- **Job:** one half of the cover over the bracket from which a lateral X-ray tube hangs. The tube's own housing moves up and down below it, and no gap may open between them.
- **Datum:** centre of the arc that carries the bracket; distances toward the tube, heights, and widths from the vertical mid-plane, where the other half meets.
- **Bracket:** two plates with outer faces 77.5 mm from the mid-plane, welded to the arc's inner face at radius 1,210 mm.
- **Posts:** three, M5, ending 111.5 mm from the mid-plane, at 820 out and 815 high, 788 and 872, 737 and 914.
- **Tube housing:** its neck reaches from 792 to 889 mm out and 107.5 mm from the mid-plane. Its upper edge moves between 650 and 790 mm high.
- **Environment:** wiped with disinfectant; no load but a hand.
- **Quantity:** 120 a year.

The moving neck sets this cover's lower end. The cover goes outside the neck and is trimmed level at 640 mm, so 10 mm still overlap when the tube is lowest. Its inner face lies at 111.5 mm, 4 mm from the neck's side.

Toward the arc's centre the wall slopes away from the neck, and at the lower end it stands 49 mm off. A hand would fit through, and the rising neck could crush fingers against the bracket's plates, which it nears to less than 20 mm. So a floor shuts this opening: 4 mm ABS, bonded in flush with the lower edge, reaching 45 mm from the wall to 4 mm from the neck.

The neck's corner is rounded to 30 mm, and a floor with a straight edge would leave a hole 15 mm across there, enough for a finger. The floor's edge therefore turns at 45° round that corner to the side wall, and is nowhere more than 7 mm from the neck. The other half's designer is asked for the same floor, mirrored.

Away from the arc's centre the wall stands 9 mm from the neck, but at the neck's other rounded corner a hole 16 mm across is still open, and a finger fits through. The model does not close it yet. Before the cover is made, each half needs a corner piece there: 4 mm ABS, bonded in flush with the lower edge and cut at 45°, 4 mm from the rounding. That leaves 10 mm at most.

It is vacuum formed in ABS, 4 mm thick, with 3° of draft and a 16 mm edge radius. That suits a deep shell made 120 times a year, and the lower end is a simple router cut, made before the floor is bonded in.

At the top the wall follows the arc at a radius of 1,207 mm, 3 mm inside its face. A notch 80.5 mm deep lets the bracket plate through with another 3 mm. So the cover touches neither, and only its three screws locate it. A groove 1 mm deep and 2.4 mm wide runs down the face at 757 mm.

The model, in CadQuery:

```python
"""Hanger cover far. The origin is the arc's centre; the tube lies toward -x, up is +y, and this half lies at -z from the mid-plane."""

import math
import cadquery as cq

T19 = 19.05
WALL = 4
DRAFT = 3
SEAM = 0.09
GROOVE_W, GROOVE_DEPTH = 2.38, 1
CLEAR = {3: 3.4, 4: 4.5, 5: 5.5, 6: 6.6, 8: 9, 12: 13.5}


def polar(r, angle, x=0, y=0):
    return x + r * math.cos(math.radians(angle)), y + r * math.sin(math.radians(angle))


def sector(r0, r1, start, end):
    count = math.ceil((end - start) / 7.5)
    angles = [start + (end - start) * k / count for k in range(count + 1)]
    return [polar(r0, a) for a in angles] + [polar(r1, a) for a in angles[::-1]]


OMEGA_R = 1210
SHOE_Y = 58.5
HANGER_POST, HANGER_SCREWS = 34, [(-820, 815), (-788, 872), (-737, 914)]
LAMP = (-757, 848)


def outline(corners, inset, z):
    """The wire at height z through counterclockwise corners (x, y, radius), moved in by inset."""
    points = [cq.Vector(x, y, z) for x, y, _ in corners]
    bends = []
    for k, corner in enumerate(corners):
        into = (points[k] - points[k - 1]).normalized()
        out = (points[(k + 1) % len(points)] - points[k]).normalized()
        turn = math.atan2(into.cross(out).z, into.dot(out))
        side = math.copysign(1, turn)
        inward = cq.Vector(0, 0, 1).cross(into + out).normalized()
        apex = points[k] + inward * (inset / math.cos(turn / 2))
        radius = corner[2] - side * inset
        run, rise = radius * math.tan(abs(turn) / 2), radius * (1 / math.cos(turn / 2) - 1)
        bends.append((apex - into * run, apex + inward * (side * rise), apex + out * run))
    edges = []
    for before, bend in zip(bends[-1:] + bends[:-1], bends):
        edges.append(cq.Edge.makeLine(before[2], bend[0]))
        edges.append(cq.Edge.makeThreePointArc(*bend))
    return cq.Wire.assembleEdges(edges)


def pan(corners, height, edge, inset=0, low=0):
    """The drafted form with this rim and edge radius, flat on top, moved in by inset."""
    lean = math.radians(DRAFT)
    rims = [outline(corners, inset / math.cos(lean) + z * math.tan(lean), z) for z in (-low, height - inset)]
    return cq.Workplane(obj=cq.Solid.makeLoft(rims, True)).faces(">Z").edges().fillet(edge - inset)


HANGER_HALF, HANGER_BOTTOM = SHOE_Y + T19 + HANGER_POST + WALL, 640
HANGER_EDGE = 16
RIM_R, RIM_START, RIM_END = OMEGA_R - 3, 121.5, 134
HANGER_CORNERS = [
    (*polar(44, RIM_START - 90, *polar(RIM_R, RIM_START)), 28),
    (*polar(RIM_R / math.cos(math.radians(RIM_END - RIM_START) / 2), (RIM_START + RIM_END) / 2), RIM_R),
    (*polar(96, RIM_END + 90, *polar(RIM_R, RIM_END)), 32),
    (-898, 520, 40), (-790, 520, 40), (-680, 775, 110),
    (-722, 880, 75), (-660, 960, 80), (-548, 985, 28),
]
# The floor's plan, x and distance from the mid-plane: 4 to 7 from the tube housing's neck, and on past the cover's inner faces, which trim it
HANGER_FLOOR = [(-788, -2), (-793, 93), (-820, 120), (-700, 120), (-700, -2)]

outside = pan(HANGER_CORNERS, HANGER_HALF, HANGER_EDGE)
room = pan(HANGER_CORNERS, HANGER_HALF, HANGER_EDGE, inset=WALL, low=1)

# 4 mm sheet, bonded in after trimming
floor = (
    cq.Workplane("XZ", origin=(0, HANGER_BOTTOM + WALL, 0))
    .polyline(HANGER_FLOOR).close()
    .extrude(WALL + 1)
)

keep = (
    cq.Workplane("XY", origin=(0, HANGER_BOTTOM, SEAM))
    .box(4000, 1360, 1000, centered=(True, False, False))
)

notch = (
    cq.Workplane("XY", origin=(0, 0, -1))
    .polyline(sector(OMEGA_R - 35, OMEGA_R + 25, 122, 135)).close()
    .extrude(SHOE_Y + T19 + 3 + 1)
)

screws = cq.Workplane("XY").pushPoints(HANGER_SCREWS).circle(CLEAR[5] / 2).extrude(1000)

# A line engraved in the crown
groove = (
    cq.Workplane("XY")
    .center(LAMP[0], (905 + 665) / 2)
    .slot2D(905 - 665 + GROOVE_W, GROOVE_W, 90)
    .extrude(1000)
    .cut(pan(HANGER_CORNERS, HANGER_HALF, HANGER_EDGE, inset=GROOVE_DEPTH, low=1))
)

result = (
    outside
    .cut(room.cut(floor))
    .intersect(keep)
    .cut(notch)
    .cut(screws)
    .cut(groove)
    .mirror("XY")
)
```
